We need a sacrificial end stop for a robot's waist, 450 a year plus spares. It stands upright in a cast-iron lug: a 30 H7 hole, 60 mm deep, with an M5 set screw from the side, 36 mm below the mouth.

The turning part carries a dog that passes 183 mm from the waist axis, between 67 and 82 mm above the hole's mouth. Nothing may stand higher than 82 mm. A soft ring, 32 mm outside and 14 mm high, goes on the stop's upper end and will be bored to suit you.

In normal use the drive may lean on the stop with its peak of 1,080 Nm, from either side, and should leave it straight. In a runaway it must swallow 440 J without snapping and with no more than about 15 kN on the lug. After that it is thrown away.

The pin has to be strong enough for 1,080 / 0.183 = 5.9 kN and weak enough to fold below 15 kN. That calls for a tough, ductile steel and a diameter chosen for bending: normalised S355 bar, turned and blackened.

The upper part is 22 mm. The dog pushes 63 mm above where that diameter begins. At this thickness S355 yields at 345 N/mm², so yield starts at the skin with π × 22³ / 32 × 345 / 63 = 5.7 kN, a touch under what the drive can give. The whole section yields only at 22³ / 6 × 345 / 63 = 9.7 kN, so the pin stays practically straight until then, and hardening takes it towards 15. So 440 J need 30 to 45 mm of travel, which has to be proved by test.

The shank is 30 mm less 0.04 and fills the 60 mm hole. It slides in by hand; whether it still draws out after a bend belongs to the same test. A 10 mm cone joins the two diameters; a sharp step would start a crack exactly where the pin bends. The top ends at 80 mm, 2 below the limit.

The model, in FreeCAD:

```python
"""Waist stop pin, upright. z = 0 is the shank's lower end; the hole's mouth is at z = 60."""

import FreeCAD as App
import Part
from FreeCAD import Vector

FIT = 0.04
YIELD_D, YIELD_L, SHANK_D, SHANK_L = 22, 80, 30, 60
BREAK = 0.4

shank_r, yield_r = (SHANK_D - FIT) / 2, YIELD_D / 2
top = SHANK_L + YIELD_L

# shank, with its lower edge broken
lead = Part.makeCone(shank_r - BREAK, shank_r, BREAK)
shank = Part.makeCylinder(shank_r, SHANK_L - BREAK, Vector(0, 0, BREAK))

# cone down to the waist
taper = Part.makeCone(shank_r, yield_r, 10, Vector(0, 0, SHANK_L))

# waist, with its upper edge broken
waist = Part.makeCylinder(yield_r, YIELD_L - 10 - BREAK, Vector(0, 0, SHANK_L + 10))
tip = Part.makeCone(yield_r, yield_r - BREAK, BREAK, Vector(0, 0, top - BREAK))

result = lead.multiFuse([shank, taper, waist, tip]).removeSplitter()
Part.show(result)
```
